- Carries finished medals from a hole in a coin press's deck to a tray near the front of the pedestal.
- Datum: centre of the hole, on the underside of the 3 mm steel deck.
- Hole: 44 × 44 mm with 3 mm corner radii, sides parallel to the cabinet's.
- Tray: 118 to 204 mm right of the datum and 14 to 100 mm in front of it. Its left wall reaches up to 164 mm below the datum.
- Medals: 34 × 21 × 0.9 mm, 3.9 g, dropping about 210 mm before they land.
- They must slide by themselves, in any position.
- Indoors, dry. Visitors take their medals from the tray through an opening of 66 × 36 mm in the pedestal's front, its top 175 mm below the datum, so fingers can reach the chute's lower end.
- Needed: 60 a year.

Hole and tray lie askew, so the chute runs 25 degrees toward the front. Seen along that line, the square hole measures about 57 mm across its rounded corners. The channel is 62 mm wide outside and 59 mm inside, so no medal can land beside it.

The floor falls at 40 degrees, steep enough for a medal that lands flat and stops. Its length of 240 mm covers 184 mm on plan. Starting 34 mm behind the hole's centre, it ends 150 mm beyond it, over the tray and above its left wall.

Open 1.5 mm DC01 channel is enough for a 4 g medal: laser-cut, with two 25 mm walls folded up. At the top, the walls' ends are cut at 40 degrees to the floor. In place these edges lie level against the deck, where they are welded. Chute and deck are then powder-coated together. Before that, the edges and corners of the chute's lower end are rounded off by hand, as fingers can reach them.

The part in FreeCAD (millimetres):

```python
"""Medal chute, drawn lying flat: the origin is the middle of the floor's underside at the upper end, and +Y runs down the chute."""

import FreeCAD as App
import Part
from FreeCAD import Vector
from math import radians, sin, tan

THIN = 1.5
CHUTE_W = 62
CHUTE_L = 240
CHUTE_WALL = 25
CHUTE_SLOPE = 40

w = CHUTE_W
length = CHUTE_L
wall = CHUTE_WALL
t = THIN
lean = 90 - CHUTE_SLOPE

x = w / 2 - 2 * t


def line(x1, z1, x2, z2):
    return Part.LineSegment(Vector(x1, 0, z1), Vector(x2, 0, z2)).toShape()


def bend(side, radius):
    """A quarter circle from the wall to the floor; side is -1 for left, 1 for right."""
    d = radius * sin(radians(45))
    return Part.Arc(
        Vector(side * (x + radius), 0, 2 * t),
        Vector(side * (x + d), 0, 2 * t - d),
        Vector(side * x, 0, 2 * t - radius),
    ).toShape()


# The floor and its two bent-up walls, as one channel section
section = Part.Wire([
    line(-w / 2, wall, -w / 2, 2 * t),
    bend(-1, 2 * t),
    line(-x, 0, x, 0),
    bend(1, 2 * t),
    line(w / 2, 2 * t, w / 2, wall),
    line(w / 2, wall, w / 2 - t, wall),
    line(w / 2 - t, wall, w / 2 - t, 2 * t),
    bend(1, t),
    line(x, t, -x, t),
    bend(-1, t),
    line(-w / 2 + t, 2 * t, -w / 2 + t, wall),
    line(-w / 2 + t, wall, -w / 2, wall),
])
piece = Part.Face(section).extrude(Vector(0, length, 0))

# The walls' upper ends, cut to lie level against the deck
triangle = Part.makePolygon([
    Vector(-w, 0, 2 * t),
    Vector(-w, (wall - 2 * t) * tan(radians(lean)), wall),
    Vector(-w, 0, wall),
    Vector(-w, 0, 2 * t),
])
front = Part.Face(triangle).extrude(Vector(2 * w, 0, 0))

result = piece.cut(front)
Part.show(result)
```
